The cover round a machine's moving head is a bent aluminium sheet, 2 mm thick, closed at each end by a flat panel of 3 mm. Something inside the sheet must hold each panel by four M6 screws. Every screw lies 36 mm in from the sheet's inner face, and the panel rests flush on the sheet's end. A person may lean on a panel with 200 N. Panels come off for service, so the threads see repeated use. Eight are needed per machine, 96 a year.

A small bracket is strong enough in itself: 50 N per screw, 30 mm from the welded end, is 1.5 N·m, which on a section 16 × 10 mm gives 6 MPa. The bare sheet is not strong enough to weld it to: there the arm is 36 mm, and on a 16 mm strip of the 2 mm sheet 1.8 N·m gives 169 MPa, and 5052 yields at about 90 MPa beside a weld. So the sheet's designer is asked for a 5052 plate inside the sheet's end, behind the two blocks on each side: 130 mm along the end, 60 mm deep and 6 mm thick, welded all round, four to a cover. Even with all 200 N on one block, 7.2 N·m over 130 mm of sheet is then 83 MPa, and the 6 N·m at the block's welded end is 63 MPa on a 16 mm strip of the plate. No block is made until the plate is in the sheet's drawing: without it, the holes would also lie 6 mm off the panel's.

It is a plain block, 38 × 16 × 10 mm, sawn from 5052 bar, the same alloy as the sheet and the plate, so they weld well. One end is welded to the plate, and the other reaches 8 mm past the screw.

The M6 thread goes right through the 10 mm. An M6 × 12 screw through the panel then has 9 mm of thread, one and a half diameters, which aluminium needs if the screw is to come out often. The thread is masked when the cover is powder-coated. With no bends and one hole, there is nothing here to tool up for.

The part in CadQuery (millimetres):

```python
"""Panel block."""

import cadquery as cq

SKIN = 2
PANEL_SCREW_IN = 38
BACKING_T = 6  # the plate between the sheet and the block
PANEL_BLOCK = (38, 16, 10)


def make_panel_block():
    """Welded to the backing plate inside an end of the cover's sheet; a panel is screwed to four of them"""
    return (
        cq.Workplane("XY")
        .box(*PANEL_BLOCK, centered=(False, True, False))
        .faces(">Z")
        .workplane(origin=(0, 0, 0))
        .pushPoints([(PANEL_SCREW_IN - SKIN - BACKING_T, 0)])
        .hole(6)
    )


result = make_panel_block()
```
